A small door covers the switch of a home battery. A quarter-turn plastic tongue on the door hooks behind this part and keeps the door shut against its foam seal. Datum: the middle between two mounting bosses, on their top faces; y runs from boss to boss, z toward the door.

- The bosses are at y = ±24 mm, 7.5 mm across, with pilot holes for 3.5 mm tapping screws.
- The tongue is 8 mm wide and slides along the part's rear face at z = 0. Its end reaches x = 4 mm, coming from the -x side.
- The door's latch housing lies at x = -7 mm, and a side wall at x = 7 mm. In front of z = 0 the closed door leaves 5 mm midway between the bosses, under its latch dish, and 13.5 mm at the bosses, where the screw heads stand 2.9 mm above the part.
- Resist a 50 N pull on the closed door, all taken by the tongue.
- Don't wear the tongue.
- 10,000 a year.

The tongue pulls at mid-span, between screws 48 mm apart. At 50 N the bending moment is 50 × 48 / 4 = 600 N·mm. A steel strip 12 × 2.5 mm has a section modulus of 12.5 mm³, so the stress is 48 N/mm². It bends by less than 0.05 mm, which the seal doesn't notice.

A flat strip is enough, because the bosses already set the height at which the tongue runs. The 12 mm width leaves 1 mm to the latch housing and 1 mm to the wall, and gives the tongue 10 mm of overlap. The thickness uses half of the 5 mm in front.

The plate is 60 mm long with 2 mm corners. Its two holes are 3.8 mm, free for the screws. It is pierced and blanked at one stroke from galvanised sheet, so it needs no paint that the tongue could scrape off. Tumbling takes the burr from the edge that the tongue passes.

The part in build123d (millimetres):

```python
"""Latch keeper."""

from build123d import *

THICK_PLATE = 2.5
TAPPING_CLEAR = 3.8
KEEPER_Y = 24
KEEPER_W = 12


def rounded(size, grow=0, plane=Plane.XY, at=((0, 0),)):
    """Rectangles of size (x, y, corner radius), grown all round."""
    with BuildSketch(plane) as outline:
        with Locations(*at):
            RectangleRounded(size[0] + 2 * grow, size[1] + 2 * grow, max(size[2] + grow, 0.5))
    return outline.sketch


def discs(d, at=((0, 0),), plane=Plane.XY):
    with BuildSketch(plane) as outline:
        with Locations(*at):
            Circle(d / 2)
    return outline.sketch


def pierce(sketch, reach=200):
    """Cuts a sketch through the part that is being built, to both sides of its plane."""
    extrude(sketch, reach, both=True, mode=Mode.SUBTRACT)


with BuildPart() as part:
    extrude(rounded((KEEPER_W, 2 * KEEPER_Y + KEEPER_W, 2)), THICK_PLATE)
    pierce(discs(TAPPING_CLEAR, [(0, -KEEPER_Y), (0, KEEPER_Y)]))

result = part.part
```
